A crawler's rubber belt runs under a row of rollers, and this is one of them. All sizes are from the belt's middle, the same on both sides.

- Fixed steel pin: 7.94 mm across, between side plates at 42 mm. The next pin is 22 mm away, with an equal roller on it.
- Inside of the belt: a guide rib from 24 to 27 mm and drive lugs out to 37.2 mm, all 3.5 mm high. Then comes a smooth lane to 41.7 mm, and low lugs beyond it.
- The roller must keep the belt central by its ribs. In narrow pipes the load comes on the belt's edges, so it must support those too.
- Load up to 350 N, belt speed 0.27 m/s, in water with grit.

It is a wearing part that a depot changes. We need 1,300 a year, so each must be cheap.

Acetal runs on a steel pin with water as its only lubricant, and turns quickly from bar. With the load on the drum, its 47 mm bear on the pin: 350 / (7.94 × 47) = 0.9 MPa. In narrow pipes each rim takes half, and little more than the last 4 mm of the roller bears under it: 175 / (7.94 × 4) = 5.5 MPa. That doesn't crush acetal, but the bore slides at 0.27 × 7.94 / 20 = 0.11 m/s, which makes 0.6 MPa·m/s, several times the 0.1 or so that acetal stands dry. So the bore needs the water to cool it and wears first at its ends, where the depot should measure it; long dry runs in narrow pipes would ruin it. The 8.2 mm bore leaves 0.26 mm of play, which lets water flush it.

An outside diameter of 20 mm leaves 2 mm between neighbours for grit. The middle drum reaches 23.5 mm each way, so it runs 0.5 mm inside the guide ribs and steers the belt.

Beyond it the roller is grooved down to 11.4 mm. That is 4.3 mm deep, so the 3.5 mm ribs and lugs pass free, and 1.6 mm of wall remains round the bore.

A rim from 37.7 to 41.2 mm runs in the smooth lane, 0.5 mm clear on each side, and carries the belt's edge. Small necks end the roller 0.3 mm short of each plate.

CAD program (build123d, mm):

```python
"""Roller. Its drum runs between the belt's guide ribs, and its rims carry the belt's edges on a pipe's wall."""

from build123d import *

HALF = 42  # from the middle of a track to the inside of its plates
ROLLER_D = 20
ROLLER_NECK = 11.4
ROLLER_BORE = 8.2
ROLLER_PLAY = 0.3
GUIDE = (24, 27)
GUIDE_PLAY = 0.5
LANE = (37.2, 41.7)  # from the middle: the rollers' rims run between the drive lugs and the low lugs of the edge


def section_of(points):
    """The half section of a round piece, from (diameter, z) points."""
    with BuildSketch(Plane.XZ) as half:
        Polygon(*[(d / 2, z) for d, z in points], align=None)
    return half.sketch


ROLLER_END, ROLLER_DRUM, ROLLER_RIM = HALF - ROLLER_PLAY, GUIDE[0] - GUIDE_PLAY, (LANE[0] + GUIDE_PLAY, LANE[1] - GUIDE_PLAY)


def roller_outside(shoulder):
    return [(ROLLER_NECK, ROLLER_END), (ROLLER_NECK, shoulder), (ROLLER_D, shoulder), (ROLLER_D, 0)]


with BuildPart() as roller:
    revolve(section_of([(ROLLER_BORE, ROLLER_END), *roller_outside(ROLLER_RIM[1]), (ROLLER_BORE, 0)]), Axis.Z)
    with BuildSketch(Plane.XY.offset(ROLLER_DRUM)):
        Circle(ROLLER_D)
        Circle(ROLLER_NECK / 2, mode=Mode.SUBTRACT)
    extrude(amount=ROLLER_RIM[0] - ROLLER_DRUM, mode=Mode.SUBTRACT)
    mirror(about=Plane.XY)

result = roller.part
```
